- Right half of a toy dog's shell, white, 200,000 a year. Positions are (x rearward, z above the paper); y counts from the seam.
- Left half: spigots Ø3.6 to y 1.5, with pilots for 1.7 x 6 tapping screws, at (-26.3, 59), (-4, 24.5), (24, 27); pins Ø1.8 to y 2.2 at (-36.3, 53), (-6.3, 45), (3.5, 31.5). Eyes of the top covers, 1.2 thick, lie in the seam round four of these.
- Chassis: side wall at y 12.5, holes Ø3.7 at (-4, 13.2), (9.5, 13.2); drive case top at z 18.5.
- Cell holder: pegs Ø2.4, y 8.6 to 10.8, at (-20, 23.5), (-20, 43.3).
- Cell door, from chin to chest: panel to y 7.95, z 21 to 46.85, and below it a tab to y 3.15, down to z 14.7. Its hook, 2.45 in inner radius and out to y 4.5, turns on this shell about the mouth at (-41.3, 47).
- Lamp board in the head, held by its edge: 1 thick, underside at z 49.5, x -24 to -9, edge at y 5.4, with a tab to y 7 at x -21.9 to -19.1.
- Steel slug Ø9, to y 10, at (33.4, 24.6).
- Legs: flat seats at y 19.5 and 21.5, pegs Ø2.5 at (-9.5, 23.5), (19, 23.5), and Ø3.75 in the screw wells at (-4, 24.5), (24, 27), all 2.2 long. Legs and face visor will cover the three spigot positions.
- Wheels: Ø13 at (-12, 7), Ø16 at (24, 8).
- A hand presses on the back with 100 N.

This half has to close over a loaded left half in one sideways move, so everything in it draws along y: a 1.3 mm ABS shell with 1° of draft, from a two-plate mould.

Posts stop 0.7 mm short of the seam and leave 1.4 mm for the covers' 1.2 mm eyes. Sockets of 3.7 and 2.1 mm with lead-ins take the spigots and pins. Behind each spigot a 1.2 mm web seats the screw head at the bottom of a well, which a leg or the visor then hides.

Two 3.6 mm pegs enter the chassis wall, and two sockets take the cell holder, so neither needs screws. A 0.9 mm web under the hip stands just over the drive case and passes a leaning hand's load into it. The slug lies in an open socket with a web as its end stop. The wheel arches leave 0.7 mm round each wheel.

The part in build123d (millimetres):

```python
"""Right body."""

import math
from collections import namedtuple
from functools import cache
from build123d import *

Mass = namedtuple("Mass", "at size full tilt bend taper blend", defaults=((2, 2), 0, 0, (0, 0), 1))
Form = namedtuple("Form", "y spine stations masses")
FRONT_PAD_Y = -19.5
REAR_PAD_Y = -21.5
HEAD = Form(0, ((-33, 51), (-14, 51)), (45, 45), (
    Mass((-14.5, 56.5), (18.5, 16, 17), (2.1, 2)),  # skull
    Mass((-18.5, 47.5), (13.5, 14, 10), (2.1, 2.1), 15, blend=6),  # cheeks
    Mass((-29.5, 50.5), (11, 10.2, 13.3), (3, 3.1), 93, -1.5, (0.45, 0), 6),  # muzzle
    Mass((-16.5, 39.5), (12, 13, 13), (2.1, 2.2), -10, blend=6)))  # neck
TRUNK = Form(0, ((-17, 23), (29, 25)), (81, 45), (
    Mass((16.5, 26), (18.5, 16.5, 25.5), (2.4, 2.7), 84, 0, (0.05, 0.05)),  # back and rump
    Mass((10, 16), (9, 15, 29.5), (3.3, 4), 90, blend=6),  # belly
    Mass((-14, 23.5), (15.5, 17, 16.5), (2.3, 3.3), 20, 0, (0.15, -0.15), 7),  # chest
    Mass((-26.9, 23.6), (3.2, 6.4, 3.7), (2.5, 2.3), blend=2),  # bulge of the door
    Mass((-6, 24.5), (14.5, 23, 14), blend=3),  # shoulder
    Mass((23.5, 26), (16.5, 27, 17), blend=4)))  # haunch
COLLAR_AT, COLLAR_TILT, COLLAR_HALF = (-15.5, 36.6), 13, (13.1, 13.5)
COLLAR_RINGS = ((-2.6, -0.3), (-1.5, 0.9), (0.2, 0.7), (1.4, 0.1), (2.1, -1.1))  # height on the collar, and how far it stands out there
CROWN_EDGE = ((-36, 66.8), (-22.6, 66.8, 3), (-18.8, 62, 3), (-19.8, 54.5, 7), (-14, 47.8, 7), (8, 51.5), (8, 78), (-36, 78))
BACK_EDGE = ((1.5, 44.5), (1.5, 37, 3), (7.5, 32.6, 4.5), (11, 35, 4), (15.5, 40.4, 8), (28.5, 40.8, 14), (45, 33), (45, 47.5), (6, 47.5))
VISOR_EDGE = ((-38, 65), (-24.3, 65, 1.5), (-20.3, 59.8, 0.6), (-24.7, 52.4, 1.5), (-31.9, 52.4, 1), (-33.8, 58.6, 3), (-38, 63.5))
NOSE = ((-2.1, 57.6), (-1.1, 55.4), (1.1, 55.4), (2.1, 57.6))  # in front view: (y, z)
WALL = 1.3
DRAFT = 1
RIB_DRAFT = 0.6
RIB_T = 1.1
SEAM = 0.15
FIT = 0.1
LEAD_IN = 0.3
RELIEF = 0.3
VISOR_SUNK, VISOR_T = 0.35, 1.05
VISOR_SEAT = VISOR_SUNK + VISOR_T + FIT / 2
WAIST_X, SKIRT_Z, ARCH_PLAY = 7, 10, 0.7
BODY_SCREWS = HEAD_SCREW, SHOULDER_SCREW, HIP_SCREW = (-26.3, 59), (-4, 24.5), (24, 27)
NAPE_PIN, WITHERS_PIN = (-6.3, 45), (3.5, 31.5)
BODY_PINS = (-36.3, 53), NAPE_PIN, WITHERS_PIN
SHOULDER_PEG = (-9.5, 23.5)
HIP_PEG = (19, 23.5)
PEG_D = 2.5
CLEAR_D = 1.9
BOSS_D = 3.6
WELL_OD = 5.7
SPIGOT_L = 0.8
WEB_T = 1.2
PIN_D = 1.8
PIN_SOCKET_D = 4.2
LUG_T = 1.2
SHOULDER_Y = LUG_T / 2 + FIT  # the posts stop short of the seam by this, with the covers' lugs between them
SCREW_SEAT_Y = SHOULDER_Y + SPIGOT_L + WEB_T
DOOR_TOP, DOOR_BOTTOM, DOOR_Y, DOOR_WAIST = 47, 21, 8.1, 25.8
DOOR_EDGE = ((1, DOOR_TOP), (-7.3, DOOR_TOP, 1.5), (-7.5, 34, 20), (-DOOR_Y, 27.5, 20), (-DOOR_Y, DOOR_WAIST - 1), (1, DOOR_WAIST - 1))  # (y, z)
DOOR_NOTCH_Z = 13.3
DOOR_TAB_Y = 3.3
DOOR_NOTCH_R = 2
DOOR_HINGE = (-41.3, DOOR_TOP)
DOOR_FRONT = -27.3
DOOR_BEVEL = 28
DOOR_DEPTH_X = -23.5
BEAD_R = 2.3
REAR_X = 24
REAR_D = 16
FRONT_X = -12
FRONT_D = 13
FRONT_CLEAR = 0.5
AXLE_Z, FRONT_Z = REAR_D / 2, FRONT_D / 2 + FRONT_CLEAR
END_PLAY = 0.15
WEIGHT_AT = (33.4, 24.6)
WEIGHT_D = 9
WEIGHT_L = 20
WEIGHT_SOCKET_Y = 6.5
TRAY_Y = 12.5
TRAY_FRONT = -17
TRAY_REAR = 37.5
TRAY_PLAN = ((TRAY_FRONT, -TRAY_Y, 3), (30, -TRAY_Y, 4), (TRAY_REAR, -8.6, 2.5), (TRAY_REAR, 8.6, 2.5), (30, TRAY_Y, 4), (TRAY_FRONT, TRAY_Y, 3))
TRAY_WALL = 1.2
TRAY_PEGS = ((-4, 13.2), (9.5, 13.2))
TRAY_PEG_D = 3.6
CASE_TOP = 18.5
BOARD_T = 1
LAMP_Z = 49.5
LAMP_X = (-24, -9)
LAMP_Y = 5.4
LAMP_FINS_X = (-22.6, -18.4)
LAMP_GRIP = 2
LAMP_FLARE = 0.7
HOLDER_Y = 8.6
HOLDER_PEGS = ((-20, 23.5), (-20, 43.3))
HOLDER_PEG_D = 2.4
UP = (0, 0, 1)
BACKWARD = (1, 0, 0)
LEFT = (0, -1, 0)
RIGHT = (0, 1, 0)


def level(form, depth, x, y, z):
    """Above 0 outside, and below 0 inside the form with all its masses made smaller by depth; y counts from the form's plane."""
    out = math.inf
    for m in form.masses:
        dx, dz, tilt = x - m.at[0], z - m.at[1], math.radians(m.tilt)
        along = dz * math.cos(tilt) + dx * math.sin(tilt)
        across = dx * math.cos(tilt) - dz * math.sin(tilt) - m.bend * (along / m.size[2]) ** 2
        wide, thick = (size * (1 + taper * math.tanh(along / m.size[2])) - depth for size, taper in zip(m.size, m.taper))
        n, e = m.full
        ratio = ((abs(across / wide) ** n + abs(y / thick) ** n) ** (e / n) + abs(along / (m.size[2] - depth)) ** e) ** (1 / e)
        own = math.hypot(dx, y, dz) * (1 - 1 / ratio)
        out = min(out, own) - max(m.blend - abs(out - own), 0) ** 3 / (6 * m.blend ** 2)
    return out - y * math.tan(math.radians(DRAFT))


def station(form, depth, u, v):
    """The point of the form's surface at u along it and v round it, both from -1 to 1; the border lies a little past the form's plane."""
    tail, head = (Vector(x, 0, z) for x, z in form.spine)
    along, start = (head - tail).normalized(), tail + (head - tail) * ((1 + u) / 2)
    u, v = u * math.sqrt(1 - v * v / 3), v * math.sqrt(1 - u * u / 3)
    turn, way = math.radians(100) * math.hypot(u, v), math.atan2(v, u)
    ray = (along * math.cos(way) + along.cross(Vector(0, 1, 0)) * math.sin(way)) * math.sin(turn) - Vector(0, math.cos(turn), 0)
    (x, y, z), (i, j, k), near, far = start, ray, 0, 32
    while far - near > 0.0001:
        r = (near + far) / 2
        near, far = (r, far) if level(form, depth, x + r * i, y + r * j, z + r * k) < 0 else (near, r)
    return x + r * i, form.y + y + r * j, z + r * k


@cache
def skin(form, depth=0):
    """The form's left half as a solid, with its surface so deep under the outside."""
    rows, columns = ([2 * k / (count - 1) - 1 for k in range(count)] for count in form.stations)
    sections = [Edge.make_spline([station(form, depth, u, v) for v in columns], parameters=columns) for u in rows]
    surface = Shell.make_loft([Wire([s]) for s in sections]).face()
    blank = Solid.make_box(200, 50, 200, Plane((-100, form.y - 50, -50)))
    return min(blank.split(surface, keep=Keep.ALL), key=lambda s: s.volume)


@cache
def outline(corners, grow=0):
    """A closed sketch through the corners; a third number rounds its corner."""
    with BuildSketch() as sketch:
        with BuildLine():
            FilletPolyline([c[:2] for c in corners], radius=[sum(c[2:]) for c in corners], close=True)
        make_face()
        if grow:
            offset(amount=grow, kind=Kind.INTERSECTION)
    face = sketch.face()
    return face if face.normal_at().Z > 0 else -face


def window(corners, grow, draft):
    """An outline in side view, run out through the left half; it narrows by the draft."""
    with BuildPart() as part:
        extrude(Plane.XZ.offset(-1) * outline(corners, grow), amount=24, taper=draft)
    return part.solid()


def brick(x, y, z):
    """A box between two values on each axis."""
    return Solid.make_box(*(abs(b - a) for a, b in (x, y, z)), Plane((min(x), min(y), min(z))))


def rod(start, way, d, length, draft=0):
    """A round pin that is d across at its start, and narrows from there by the draft."""
    plane = Plane(start, z_dir=way)
    return Solid.make_cone(d / 2, d / 2 - length * math.tan(math.radians(draft)), length, plane) if draft else Solid.make_cylinder(d / 2, length, plane)


def post(at, d, y0, y1, draft=0):
    """A round pin across the body at (x, z)."""
    return rod((at[0], y0, at[1]), (0, y1 - y0, 0), d, abs(y1 - y0), draft)


def pointed(start, way, d, length, draft=0):
    """A rod with a lead-in at its end."""
    pin = rod(start, way, d, length, draft)
    return pin.chamfer(LEAD_IN, None, pin.faces().sort_by(Axis(start, way))[-1].edges())


def peg(at, d, y0, y1, draft=0):
    """A post with a lead-in at y1."""
    return pointed((at[0], y0, at[1]), (0, y1 - y0, 0), d, abs(y1 - y0), draft)


def mouth(start, way, d):
    """The lead-in of a hole that begins at start and runs that way."""
    return rod(start, way, d + 2 * LEAD_IN, LEAD_IN + FIT, 45)


def rib(plane, width, thick, height):
    """A rib with draft, whose free edge is centred on the plane's origin; it runs along the plane's normal to its root."""
    with BuildPart() as part:
        with BuildSketch(plane):
            Rectangle(width, thick)
        extrude(amount=height, taper=-RIB_DRAFT)
    return part.solid()


def leaning(at, angle):
    """The plane through (x, z) or (x, y, z) whose normal leans from z toward x."""
    x, *_, z = at
    return Plane((x, 0, z), x_dir=Vector(1, 0, 0).rotate(Axis.Y, angle), z_dir=Vector(0, 0, 1).rotate(Axis.Y, angle))


def mirrored(piece):
    """The right-hand piece to a left-hand one."""
    with BuildPart() as part:
        add(piece)
        mirror(about=Plane.XZ, mode=Mode.REPLACE)
    return part.part


@cache
def hull(depth):
    """Head and trunk on the left side, so deep under the outside, with flat pads for the legs."""
    with BuildPart() as part:
        add(skin(TRUNK, depth))
        add([brick((-20, WAIST_X - 1), (-40, FRONT_PAD_Y + depth), (0, 50)), brick((WAIST_X + 1, 45), (-40, REAR_PAD_Y + depth), (0, 50))], mode=Mode.SUBTRACT)
        add(skin(HEAD, depth))
    return part.solid()


@cache
def outside():
    """The left side as it looks: the hull with collar and nose."""
    with BuildPart() as collar:
        for height, stand in COLLAR_RINGS:
            with BuildSketch(leaning(COLLAR_AT, -COLLAR_TILT).offset(height)):
                Ellipse(COLLAR_HALF[1] + stand, COLLAR_HALF[0] + stand, rotation=90)
        loft()
        split(bisect_by=Plane.XZ)
    with BuildPart() as nose:
        extrude(Plane.YZ.offset(-45) * outline(NOSE), amount=8)
        add(skin(HEAD, -RELIEF), mode=Mode.INTERSECT)
    return hull(0).fuse(collar.part, nose.part)


def door_opening(grow=0, bottom=DOOR_NOTCH_Z, corner=DOOR_NOTCH_R):
    """The left half of the chest's opening. Its lower edges are bevelled, so that the door swings out about the mouth."""
    bevel = Vector(1, 0, 0).rotate(Axis.Y, -DOOR_BEVEL)
    panel = outline(((1, 40), (-DOOR_Y, 40), (-DOOR_Y, DOOR_BOTTOM, 2.5), (1, DOOR_BOTTOM)), grow)
    tab = outline(((1, DOOR_WAIST), (-DOOR_TAB_Y, DOOR_WAIST), (-DOOR_TAB_Y, bottom, corner), (1, bottom)), grow)
    with BuildPart() as part:
        add(Solid.extrude(Pos(bevel * -10) * (Plane.YZ.offset(DOOR_FRONT) * panel), bevel * 20))
        split(bisect_by=Plane.XY.offset(DOOR_WAIST), keep=Keep.BOTTOM)
        add([Solid.extrude(Plane.YZ.offset(-50) * shape, (30, 0, 0)) for shape in (outline(DOOR_EDGE, grow) - Pos(0, DOOR_WAIST - 5) * Face.make_rect(30, 10), tab)])
        add(brick((-50, DOOR_DEPTH_X + 3 * grow), (-10, 0.5), (0, 50)), mode=Mode.INTERSECT)
    return part.solid()


def belly_opening():
    """The room for the chassis, and the flat edge of the body round it."""
    with BuildPart() as part:
        extrude(outline(TRAY_PLAN, SEAM + 0.05), amount=CASE_TOP)
        add(brick((FRONT_X, 45), (-30, 30), (0, SKIRT_Z)))
    return part.solid()


def arches():
    return [post(at, d + 2 * ARCH_PLAY, 1.5 - TRAY_Y, -30, -DRAFT) for at, d in (((FRONT_X, FRONT_Z), FRONT_D), ((REAR_X, AXLE_Z), REAR_D))]


def cover_windows():
    return [window(edge, FIT, RIB_DRAFT) for edge in (CROWN_EDGE, BACK_EDGE)]


@cache
def body_half():
    """What the left and the right half share."""
    with BuildPart() as fittings:
        # The weight's socket is open toward the hip screw, and has a web as its stop.
        add(post(WEIGHT_AT, WEIGHT_D + 2 * FIT + 2 * RIB_T, -WEIGHT_SOCKET_Y, -25, -RIB_DRAFT))
        add(post(WEIGHT_AT, WEIGHT_D + 2 * FIT, -WEIGHT_SOCKET_Y, -25, RIB_DRAFT), mode=Mode.SUBTRACT)
        add(rib(Plane((WEIGHT_AT[0], -WEIGHT_L / 2 - END_PLAY, WEIGHT_AT[1]), x_dir=UP, z_dir=LEFT), WEIGHT_D + RIB_T, 0.95, 14))
        split(bisect_by=Plane((WEIGHT_AT[0] - 3.4, -WEIGHT_SOCKET_Y, 0), z_dir=Vector(BACKWARD).rotate(Axis.Z, -DRAFT)))
        add([post(at, WELL_OD, -SHOULDER_Y, -25, -DRAFT) for at in BODY_SCREWS])
        add([post(at, HOLDER_PEG_D + 2.3, -HOLDER_Y - FIT, -25, -DRAFT) for at in HOLDER_PEGS])
        add([post(at, HOLDER_PEG_D + 2.5 * FIT, -HOLDER_Y, -25, RIB_DRAFT) for at in HOLDER_PEGS], mode=Mode.SUBTRACT)
        add([mouth((x, -HOLDER_Y - FIT, z), LEFT, HOLDER_PEG_D + 2.5 * FIT) for x, z in HOLDER_PEGS], mode=Mode.SUBTRACT)
        add(post(DOOR_HINGE, 2 * BEAD_R, 0, -10, -RIB_DRAFT))  # the bead for the door's hook
        # A web under the hip screw stands just over the drive case and bears on it under load, and two notched fins grip the lamp board.
        add(rib(Plane((HIP_SCREW[0], -8, CASE_TOP + 4), x_dir=(0, 0, 1), z_dir=(0, -1, 0)), 7.6, 0.9, 17))
        tip, notch = LAMP_GRIP + LAMP_FLARE - LAMP_Y, (BOARD_T + FIT) / 2
        add([rib(Plane((x, tip, LAMP_Z + BOARD_T / 2), x_dir=UP, z_dir=LEFT), 3.6, 1, 15) for x in LAMP_FINS_X])
        edge = ((-LAMP_Y - FIT, notch), (tip - LAMP_FLARE, notch), (tip + FIT, notch + LAMP_FLARE))
        flared = outline((*edge, *((y, -z) for y, z in reversed(edge))))
        extrude(Plane.YZ.offset(LAMP_X[0]) * Pos(0, LAMP_Z + BOARD_T / 2) * flared, amount=LAMP_X[1] - LAMP_X[0], mode=Mode.SUBTRACT)
    with BuildPart() as room:
        add(hull(WALL))
        add(window(VISOR_EDGE, 1, -RIB_DRAFT) - skin(HEAD, VISOR_SEAT + 1.1), mode=Mode.SUBTRACT)
        add(fittings.part, mode=Mode.SUBTRACT)
    with BuildPart() as part:
        add(outside())
        add(room.part, mode=Mode.SUBTRACT)
        add(window(VISOR_EDGE, 0, -RIB_DRAFT) - skin(HEAD, VISOR_SEAT), mode=Mode.SUBTRACT)
        add([*cover_windows(), door_opening(), belly_opening(), *arches()], mode=Mode.SUBTRACT)
        add([peg(at, TRAY_PEG_D, -25, TRAY_WALL + LEAD_IN - TRAY_Y) & hull(WALL / 2) for at in TRAY_PEGS])
        add([post(at, TRAY_PEG_D - 2, 0, -TRAY_Y - 0.5) for at in TRAY_PEGS], mode=Mode.SUBTRACT)
        add([post(at, PEG_D + FIT, y + WALL + 0.3, -25) for at, y in ((SHOULDER_PEG, FRONT_PAD_Y), (HIP_PEG, REAR_PAD_Y))], mode=Mode.SUBTRACT)
    return part.part


with BuildPart() as part:
    add(mirrored(body_half()))
    # Sockets, clearance holes and screw wells
    sockets = [post(at, PIN_SOCKET_D, -SHOULDER_Y, -25, -DRAFT) - post(at, PIN_D + 3 * FIT, 0, -25, 0.7) for at in BODY_PINS]
    add(mirrored(Compound(sockets) & hull(WALL / 2)))
    add([post(at, BOSS_D + FIT, 0, SHOULDER_Y + SPIGOT_L) for at in BODY_SCREWS], mode=Mode.SUBTRACT)
    add([mouth((x, SHOULDER_Y, z), RIGHT, d) for places, d in ((BODY_SCREWS, BOSS_D + FIT), (BODY_PINS, PIN_D + 3 * FIT)) for x, z in places], mode=Mode.SUBTRACT)
    add([post(at, CLEAR_D, 0, SCREW_SEAT_Y) for at in BODY_SCREWS] + [post(at, BOSS_D, SCREW_SEAT_Y, 25, -0.8) for at in BODY_SCREWS], mode=Mode.SUBTRACT)

result = part.part
```
